Four lift arms carry the platform of an AGV, and each needs a pin at its tip; that makes 1,200 a year.

The arm is 12 mm thick with a 16 mm reamed hole. On its inner side hangs a lug of the platform, with a bronze bush of 16 mm bore and 20 mm length. The lug may float: the bush lies anywhere between 0 and 24 mm from the arm's inner face. On the outer side a fixed wall passes 6 mm from the arm. At the front right arm the lift's reducer stands behind the lug, 31 mm from the arm's inner face; at the front left arm the guard over the lift's crank stands 44 mm from it. The front and rear arms of a side share one lug.

The load on one pin reaches 2.7 kN when the machine brakes in a curve with an off-centre shelf. In the same moment a lightly loaded corner may pull upward. The pin turns 44° in the bush per lift, stays fixed in the arm, and the lug must be removable.

Worst for this pin is the lug at the far end of its float: the bush's middle is then 14 mm from the arm, and 2,700 × 14 = 38 N m gives 95 MPa in the 15.96 mm shank. Bright C45 bar carries that, turned in one go and nickel plated against rust in the bush.

The 12 mm in the arm are 16.04 mm in diameter, a press fit, so the pin can't turn there. Beyond it the shank drops to 15.96 mm and runs in the bush. A head 20 mm across and 3 mm thick stops the pin at the arm's outer face and leaves 3 mm to the wall.

The groove for a spring clip begins 24 mm inside the arm, exactly the end of the float, so the lug keeps its freedom but can't slide off. Taking off its two clips frees it only where there is room: the pin ends 28.3 mm from the arm, so a 20 mm lug needs 48.3 mm to slide off. On the left the crank's guard leaves 44 mm, and must be unscrewed first. On the right the reducer leaves 31 mm, 2.7 mm beyond the pin's end, and the linkage must be lifted out of the machine first.

CAD program (CadQuery, mm):

```python
"""Lug pin, head up: z = 0 is the arm's outer face, and the arm's inner face lies at z = -12."""

import cadquery as cq

LEAD_IN, RUN_FIT, PRESS_FIT = 0.5, 0.04, 0.04
LINK_T = 12
PIN_D = 16
PIN_HEAD = 20
PIN_HEAD_T = 3
CLIP_GROOVE = 12
CLIP_T = 1.3
LUG_BUSH_L = 20
LUG_PLAY = 2


def clipped_end(r, z):
    """The end of a pin from z down: groove for a DIN 6799 clip, and a lead-in."""
    groove, tip = z - CLIP_T - 0.05, z - CLIP_T - 3
    return [(r, z), (CLIP_GROOVE / 2, z), (CLIP_GROOVE / 2, groove), (r, groove), (r, tip + 0.8), (r - 0.8, tip), (0, tip)]


def pin_section(tight, grip):
    """A headed pin: pressed over `tight`, running beyond it."""
    big, r, head = (PIN_D + PRESS_FIT) / 2, (PIN_D - RUN_FIT) / 2, PIN_HEAD / 2
    return [(0, PIN_HEAD_T), (head - LEAD_IN, PIN_HEAD_T), (head, PIN_HEAD_T - LEAD_IN), (head, 0), (big, 0), (big, 0.4 - tight), (r, -tight), *clipped_end(r, -grip)]


LUG_GRIP = LINK_T + LUG_BUSH_L + 2 * LUG_PLAY

result = (
    cq.Workplane("XZ")
    .polyline(pin_section(LINK_T, LUG_GRIP))
    .close()
    .revolve(360, (0, 0, 0), (0, 1, 0))
)
```
